At the root of a giant hand's thumb there is a dark mounting plate, 12 mm thick, that no shell covers. The show's designers want a bright bar across it, thick enough to cast a shadow line that people see from the ground. It should look clearly wider than the 150 mm cover plate next to it.

The mounting plate has two M6 threads for the bar, 160 mm apart. From the line through them, the cover plate's end is 67 mm away on one side, and 52 mm is free on the other. The plate is about 210 mm wide there: its edges are 100 and 110 mm from the middle between the threads, and past them there is only air. The bar carries nothing but a fitter's knock. It will be out in the rain. One for each hand, two a year.

This part is there to be seen, so proportion sets it more than load. I make it 260 mm long, 110 mm more than the cover plate beside it, and 55 mm wide. That leaves about 40 mm of dark plate showing between the two. The bar's ends stand 30 and 20 mm out past the plate's edges.

The shadow line comes from thickness: 15 mm. An M6 × 25 screw then still has 10 mm of thread in the mounting plate.

Aluminium 5052 stands rain without paint. Left bare outdoors, it dulls to a light grey, which still stands out against the dark plate but isn't the bright bar that the designers want. So the bar must be clear-anodised after cutting, about 20 µm thick. It is laser-cut and has two plain 6.6 mm holes on the centreline, 160 mm apart. The corners have a 6 mm radius, so they don't catch sleeves or cables while the hand is being fitted.

The bar is symmetric end to end and face to face. Either hand takes it, and the better-looking face can go outwards.

The part in CadQuery (millimetres):

```python
"""Thumb bar. x runs along it, and z is measured from the thumb's first joint: the line through the two threads is at z = 467.5, and the cover plate lies toward smaller z."""

import cadquery as cq

CLEARANCE = {4: 4.5, 6: 6.6, 8: 9, 10: 11, 12: 13.5, 16: 17.5, 20: 22, 24: 26, 36: 39}  # ISO 273
THUMB_BAR = (130, 440, 495, 15)
THUMB_BAR_BOLTS = [(y, sum(THUMB_BAR[1:3]) / 2) for y in (-80, 80)]

size = THUMB_BAR
bolts = THUMB_BAR_BOLTS

half, start, end, t = size
part = (
    cq.Workplane("XZ")
    .moveTo(0, (start + end) / 2)
    .rect(2 * half, end - start)
    .extrude(t / 2, both=True)
    .edges("|Y")
    .fillet(6)
)
holes = cq.Workplane("XZ").pushPoints(bolts).circle(CLEARANCE[6] / 2).extrude(t, both=True)

result = part.cut(holes)
```
